Pushed up 18.4 mm by a lever's roller, this piston drives grease out of a 30 H7 aluminium bore at 35 bar. Measured from its lower tip, its crown must be 53.5 mm up, a 16 mm return spring seats 25 mm up, and a circlip in the bore, 19.5 to 20.7 mm up at rest and 23 mm open inside, has to keep the piston from falling out. The hardened roller, 14 mm in diameter and 8 wide, presses on the tip with 2,670 N, or 3,700 once the crown has met the bore's end, and wanders up to 2.2 mm off the axis; hollows in the piston may hold 7 cc at most, so that a dry pump primes, and 2,000 pistons are needed a year.

Contact at the tip rules out aluminium. The roller bears on a line 7.4 mm long, at up to 500 N/mm, which makes about 1,600 MPa of contact pressure. I use C45 with the tip induction hardened to 57 HRC and ground. The 12 mm stem gives the roller's whole line support even 2.2 mm off centre.

The stem is 21.5 mm long, so its shoulder rests just above the circlip. The body is 29.6 mm across and never touches the bore: two PTFE guide rings, 23.5 mm apart, carry the tipping load of about 250 N each. Between them two grooves of 25.6 mm hold O-rings of 2.62 cord, squeezed 16% in the bore.

The spring's pocket is 16.5 mm wide, hardly more than the spring, and 28.5 deep. It holds 6.1 cc. A 3.5 mm floor and a 1 mm fillet join it to the stem. The piece is turned, and blackened at the end.

The model, in FreeCAD:

```python
"""Piston."""

import FreeCAD as App
import Part
from FreeCAD import Vector

BORE, PISTON_D, PISTON_L, PISTON_FLOOR, STEM_D, STEM_L = 30, 29.6, 32, 3.5, 12, 21.5
GROOVE_D = 25.6
GROOVE_W = 3.6
GROOVES = (33.5, 41.5)
GUIDE_D = 26.9
GUIDE_W = 4.2
GUIDES = (26, 49.5)
POCKET_D = 16.5


def ring(bore, outside, height):
    return Part.makeCylinder(outside / 2, height).cut(Part.makeCylinder(bore / 2, height))


def circles(shape, radius, z=None):
    """The circular edges of a radius, at height z if given."""
    return [
        e for e in shape.Edges
        if isinstance(e.Curve, Part.Circle)
        and abs(e.Curve.Radius - radius) < 1e-4
        and (z is None or abs(e.Curve.Center.z - z) < 1e-4)
    ]


piston = Part.makeCylinder(STEM_D / 2, STEM_L)
piston = piston.fuse(Part.makeCylinder(PISTON_D / 2, PISTON_L, Vector(0, 0, STEM_L))).removeSplitter()
piston = piston.makeChamfer(0.5, circles(piston, PISTON_D / 2) + circles(piston, STEM_D / 2, 0))
piston = piston.makeFillet(1, circles(piston, STEM_D / 2, STEM_L))

for root, width, middles in ((GROOVE_D, GROOVE_W, GROOVES), (GUIDE_D, GUIDE_W, GUIDES)):
    for z in middles:
        piston = piston.cut(ring(root, BORE, width).translated(Vector(0, 0, z - width / 2)))

piston = piston.cut(Part.makeCylinder(POCKET_D / 2, PISTON_L, Vector(0, 0, STEM_L + PISTON_FLOOR)))

result = piston
Part.show(result)
```
